Heights are above the tops of three posts.
- Leads water from a flooded body through a propeller to the outlet of a pool cleaner, about 11 m³/h.
- Posts: on a 27 mm radius, 120 degrees apart, for 3.5 mm thread-forming screws driven from above.
- Below: the motor's dome, 70 mm across, its top at -13 mm.
- Propeller: 62 mm, on the same axis, its blades between 22 and 34 mm; 2,800 rpm.
- Outlet: a 70 mm hole in the deck above, whose underside lies at 76 mm and top at 78.5 mm. The deck is lowered on afterwards.
- With the filter removed, a hand can reach the part from the side; fingers must be kept from the blades.
- Chlorinated or salt water, up to 35 °C.
- 50,000 a year.

One moulding serves as duct, inlet and guard. The loads are small, and ABS moulds true enough for a close fit round the blades. The bore is 63.2 mm at the posts and widens upward with the draft, which leaves just under 1 mm at the blade tips. The wall is 2.2 mm near the top, 2 mm at the posts and 1.55 mm at the cage's lower end. The top ends at 78 mm, inside the deck's hole, with a bevelled edge for the deck to find.

Water comes in at the sides. Below 15 mm the wall becomes a cage of 21 slots that reaches down to 1.5 mm above the dome. Their open area is about 35 cm², more than the 28 cm² that the propeller sweeps. They are open at the bottom, so the mould needs no slides. Three places keep their full wall, and there the screwed feet stand inside.

The slots are 6.1 mm wide at their top, which lies 7 mm below the blades. That doesn't give the safety distance of ISO 13857, which is 20 mm for slots of 6 to 8 mm, and 40 mm where children can reach. The bars between the slots also hang free for 26.5 mm, and about 3 N at the tip bends one for good. So the cage alone doesn't keep fingers from the blades, and narrower slots wouldn't either.

The pump must also stop when it runs dry, but that isn't enough: it has to turn before it can notice, and in shallow water it doesn't run dry. So before the part is made, the pump must get an interlock that lets it run only with the filter in place; without it, fingers aren't kept from the blades. The filter's designer is asked for a neodymium magnet, 12 mm across and 6 mm thick, sealed into a stub that stands about 17 mm out from the basket's back. The motor block's designer is asked for a reed switch on the control board, level with the magnet, in line with its axis and 35 mm from it, centre to centre. The magnet gives about 3 mT there, and common reed switches close at 1 to 2 mT. The switch breaks the gate signal of the pump's transistor, and a resistor from gate to source then discharges the gate, so the pump stops whatever the controller's program does. It opens before the filter has risen 50 mm, long before the filter is out. The duct itself needs nothing for it.

CAD program (build123d, mm):

```python
"""Pump duct. Stands on three feet, in a cage of slots that lets the water in."""

import math
from build123d import *

WALL = 2.5
DRAFT, LEAST_DRAFT = math.tan(math.radians(0.7)), math.tan(math.radians(0.55))
CLEAR_D = 3.9
DUCT_Z, DUCT_RING_Z, DUCT_TOP, DUCT_BORE, DUCT_WALL, DUCT_SCREW_R = 200, 215, 278, 63.2, 2.2, 27
CAGE_Z, CAGE_SLOTS, CAGE_SLOT = 188.5, 24, 6.1  # too wide to keep fingers from the blades: an interlock with the filter must stop the pump


def outline(plane, *runs):
    """A closed outline on a plane: straight from point to point, and curved through the points of a list."""
    runs = [[plane.from_local_coords(p) for p in (run if isinstance(run, list) else [run])] for run in runs]
    edges = []
    for run, following in zip(runs, runs[1:] + runs[:1]):
        if len(run) > 1:
            edges.append(Edge.make_spline(run))
        if (run[-1] - following[0]).length > 1e-6:
            edges.append(Edge.make_line(run[-1], following[0]))
    return Wire(edges)


def oblong(x, y, length, width):
    return [(x - length / 2, y - width / 2), (x + length / 2, y - width / 2), (x + length / 2, y + width / 2), (x - length / 2, y + width / 2)]


def grown(points, by):
    """An anticlockwise polygon with each side moved outward."""
    moved = []
    for before, here, after in zip(points[-1:] + points[:-1], points, points[1:] + points[:1]):
        a, b = ((Vector(q) - Vector(p)).normalized().cross(Vector(0, 0, 1)) for p, q in ((before, here), (here, after)))
        corner = Vector(here) + (a + b) * (by / (1 + a.dot(b)))
        moved.append((corner.X, corner.Y))
    return moved


def polygon(plane, points, radius=0):
    wire = outline(plane, *points)
    return Face(wire).fillet_2d(radius, wire.vertices()).outer_wire() if radius else wire


def drafted(points, start, end, lean=DRAFT, grow=0, radius=0, plane=Plane.XY):
    """A prism on a polygon, which widens by lean a millimetre from start to end."""
    return Solid.make_loft([polygon(plane.offset(z), grown(points, by), radius and radius + by) for z, by in ((start, grow), (end, grow + lean * abs(end - start)))], ruled=True)


def pin(d, tip, root, at=(0, 0), plane=Plane.XY, lean=DRAFT):
    """A drafted boss or core pin: d across at its tip, and wider toward its root."""
    length, way = abs(root - tip), plane.z_dir * math.copysign(1, root - tip)
    seat = Plane(plane.from_local_coords((*at, tip)), z_dir=way)
    return Solid.make_cone(d / 2, d / 2 + lean * length, length, seat) if lean else Solid.make_cylinder(d / 2, length, seat)


def bore(d, start, end, at=(0, 0), plane=Plane.XY):
    return pin(d, start, end, at, plane, 0)


def turned(*runs):
    """An outline in (radius, height), revolved."""
    return Solid.revolve(Face(outline(Plane.XZ, *runs)), 360, Axis.Z)


DUCT_LEGS = (90, 210, 330)

inner, outer, foot, top, ring = DUCT_BORE / 2, DUCT_BORE / 2 + DUCT_WALL, CAGE_Z - DUCT_Z, DUCT_TOP - DUCT_Z, DUCT_RING_Z - DUCT_Z
slot = drafted(oblong(outer, 0, 12, CAGE_SLOT), ring, foot - 1, LEAST_DRAFT)
with BuildPart() as duct:
    add(turned((inner + 0.3, foot), (outer - 0.35, foot), (outer - 0.2, 0), (outer + LEAST_DRAFT * top, top - 1.5), (outer + LEAST_DRAFT * top - 0.8, top), (inner + LEAST_DRAFT * top, top), (inner, 0)))
    add([Rot(0, 0, angle) * slot for angle in range(0, 360, 360 // CAGE_SLOTS) if angle not in DUCT_LEGS], mode=Mode.SUBTRACT)
    with PolarLocations(0, len(DUCT_LEGS), DUCT_LEGS[0]):
        add(drafted(oblong(DUCT_SCREW_R + 0.5, 0, 10, 10), WALL, 0, radius=2))
    with PolarLocations(DUCT_SCREW_R, len(DUCT_LEGS), DUCT_LEGS[0]):
        add(bore(CLEAR_D, 0, WALL), mode=Mode.SUBTRACT)

result = duct.part
```
